This plate carries the right final drive of a tracked robot and ties it to the frame. Positions are in mm from the sprocket axis, aft and up positive. A bearing housing enters with a 96 spigot and six M10 screws on 128; a second shaft lies 159 away, 35° above aft, under a cap with a 70 spigot and four M5 on 86. A gear case meets the inner face, with pockets of 109.5 and 62 radius round the two axes, 16 walls and seven M8 screws. Square 50 tubes join it: a cross member's aft face at −375, from −80 to −30 high, a rail along the inner face to −195, and tie ends at (−170, −55) and (227, 155). A skid plate bears below along (−140, −80), (−50, −126), (75, −126) and (252, 41). A 60 × 10 rib stiffens the outer face. The hull's floor lies on the cross member, at −30, and reaches aft over the plate to −134; its rear wall stands at 252. The track pulls forward with up to 17.5 kN, 166 outboard. It works in mud; 40 a year.

The pull acts 166 mm outboard, so it bends the plate sideways with 17.5 × 0.166 = 2.9 kN m. A 50 × 12 tail alone would yield many times over. I therefore shape the plate to reach every tube and let rail, ties and rib share the bending.

It is 12 mm S355, which welds well and gives the M10 screws 11 mm of thread. A laser cuts the outline: radii of 127.5 and 80 mm cover the gear case's walls and the screws' countersinks, a 50 mm high tail meets the cross member, a keel follows the skid plate, and a heel rises to the rear tie. The inner corner at the neck has an 8 mm radius, since stress gathers there; it starts at −134, where the hull's floor ends.

Along the front and top the outline stands 2 mm outside the gear case's walls, for the sake of three case screws, the foremost and the two on top. Their countersinks are 17.9 mm across, and their centres lie only 8 mm inside the walls' outer faces: a plate flush with the walls would let them break out of its edge by 1 mm. With the 2 mm, 1 mm of metal is left outside each. Below, the larger radius would stand 1.5 mm proud of the keel and into the skid plate, so it is cut off level with the keel.

The 96 mm bore and the countersunk M8 holes are machined in one set-up. Those screws place the gear case, and with it the gears' centre distance. Three 8.5 mm holes hold the plate in the jig.

CAD program (OpenSCAD, mm):

```openscad
// Right drive plate. The origin is the sprocket's axis on the outer face: X points to the second shaft, 35 degrees above aft, Y aft and down, Z outward.
// It is drawn left-handed, then mirrored. KEEL and the like are in the vehicle's own x and z, where the sprocket's axis stands at SPROCKET.

$fn = 192;
eps = 0.01;

CLEAR_8 = 9;
SINK = 2.24;  // ISO 10642 head, in thread diameters
WHEEL_FIRST = -668;
WHEEL_STEP = 182;
BEAM_TOP = 170;
CROSS = 50;
CROSS_XS = [for (k = [1.5, 3.5, 5.5, 6.5]) WHEEL_FIRST + k * WHEEL_STEP];
FRAME_TOP = BEAM_TOP + CROSS;
SPROCKET = [915, 250];
DRIVE_PLATE_T = 12;
DRIVE_ANGLE = 35;
GEAR_MODULE = 3;
PINION_TEETH = 37;
WHEEL_TEETH = 69;
GEAR_CENTRES = GEAR_MODULE * (PINION_TEETH + WHEEL_TEETH) / 2;
CASE_POCKET = [109.5, 62];
CASE_WALL = 16;
CASE_RIM = 2;  // the plate stands so far outside the gear case's walls, to close in the countersinks
HOUSING_SPIGOT = 96;
HOUSING_BOLTS = 128;
CAP_HOLE = 70;
CAP_BOLTS = 86;
REAR_TIE = [1142, 405];
KEEL = [[775, BEAM_TOP], [865, 124], [990, 124]];
HULL_T = 3;
HULL_REAR = 1167;
REAR_WALL_Z = 300;
BAY_STEP = [785, 256];

function unit(v) = v / norm(v);

// The points of corner p between its neighbours a and b, rounded to radius r.
function rounded_corner(a, p, b, r, steps = 16) =
    r == 0 ? [p] :
    let (
        back = unit(a - p),
        on = unit(b - p),
        half = acos(back * on) / 2,
        centre = p + unit(back + on) * r / sin(half),
        first = p + back * r / tan(half) - centre,
        start = atan2(first.y, first.x),
        sweep = sign(cross(on, back)) * (180 - 2 * half)
    )
    [for (i = [0 : steps]) let (t = start + sweep * i / steps) centre + r * [cos(t), sin(t)]];

// A face through [u, v] corners; a third figure rounds that corner.
module rounded_polygon(points) {
    n = len(points);
    flat = [for (p = points) [p.x, p.y]];
    polygon([
        for (k = [0 : n - 1])
            each rounded_corner(flat[(k + n - 1) % n], flat[k], flat[(k + 1) % n],
                                len(points[k]) > 2 ? points[k][2] : 0)
    ]);
}

function circle_of(diameter, count, start = 0, centre = [0, 0]) =
    [for (k = [0 : count - 1]) let (a = start + 360 * k / count) centre + diameter / 2 * [cos(a), sin(a)]];

// The face inside a line drawn round circles [u, v, radius], and offset outside them.
module belt_face(circles, outside = 0) {
    hull()
        for (c = circles)
            translate([c.x, c.y]) circle(r = c[2] + outside);
}

SKID_REAR = [HULL_REAR + HULL_T, REAR_WALL_Z - 6];
CASE_CIRCLES = [[0, 0, CASE_POCKET[0]], [GEAR_CENTRES, 0, CASE_POCKET[1]]];
CASE_ANGLES = [[-150, -85, 85, 150], [-70, 0, 70]];
CASE_SCREWS = [
    for (k = [0, 1], a = CASE_ANGLES[k])
        let (c = CASE_CIRCLES[k]) [c.x, c.y] + (c[2] + CASE_WALL / 2) * [cos(a), sin(a)]
];
HOUSING_SCREWS = circle_of(HOUSING_BOLTS, 6, 30);
CAP_SCREWS = circle_of(CAP_BOLTS, 4, 45, [GEAR_CENTRES, 0]);
JIG_HOLES = [[605, BEAM_TOP + CROSS / 2], [660, BEAM_TOP + 13], [1120, 285]];  // hold the plate while it is bored

// Places the vehicle's side view in the drive plate's own sketch.
module to_drive() {
    rotate(-DRIVE_ANGLE) translate(-SPROCKET) children();
}

module holes(diameter, places) {
    for (p = places)
        translate(p) circle(d = diameter);
}

module countersink(diameter) {
    r = diameter / 2;
    translate([0, 0, -r]) cylinder(h = r + eps, r1 = 0, r2 = r + eps);
}

module plate_outline() {
    tail = CROSS_XS[3] + CROSS / 2;
    neck = BAY_STEP[0] + 4;  // the neck's radius starts where the hull's floor ends
    heel = REAR_TIE[0] + CROSS / 2;
    top = REAR_TIE[1] + CROSS / 2 + 5;
    ramp = KEEL[2][1] + (SKID_REAR[1] - KEEL[2][1]) * (heel - KEEL[2][0]) / (SKID_REAR[0] - KEEL[2][0]);
    corners = [
        [tail, BEAM_TOP],
        KEEL[0],
        [KEEL[1].x, KEEL[1].y, 10],
        [KEEL[2].x, KEEL[2].y, 10],
        [heel, ramp, 10],
        [heel, top],
        [heel - CROSS - 10, top],
        SPROCKET,
        [neck, SPROCKET[1]],
        [neck, FRAME_TOP, 8],
        [tail, FRAME_TOP]
    ];

    difference() {
        belt_face(CASE_CIRCLES, CASE_WALL + CASE_RIM);
        // the skid plate's room
        to_drive()
            translate([KEEL[1].x, 0])
                square([KEEL[2].x - KEEL[1].x, KEEL[1].y + eps]);
    }
    to_drive() rounded_polygon(corners);
}

// The gear case's outer wall, with a tail forward to the last cross member, a keel for the skid plate and a heel for the rear tie.
module drive_plate() {
    difference() {
        translate([0, 0, -DRIVE_PLATE_T])
            linear_extrude(height = DRIVE_PLATE_T)
                difference() {
                    plate_outline();
                    circle(d = HOUSING_SPIGOT);
                    holes(CAP_HOLE, [[GEAR_CENTRES, 0]]);
                    holes(10, HOUSING_SCREWS);
                    holes(5, CAP_SCREWS);
                    to_drive() holes(8.5, JIG_HOLES);
                    holes(CLEAR_8, CASE_SCREWS);
                }
        for (p = CASE_SCREWS)
            translate(p) countersink(SINK * 8);
    }
}

mirror([0, 1, 0]) drive_plate();
```
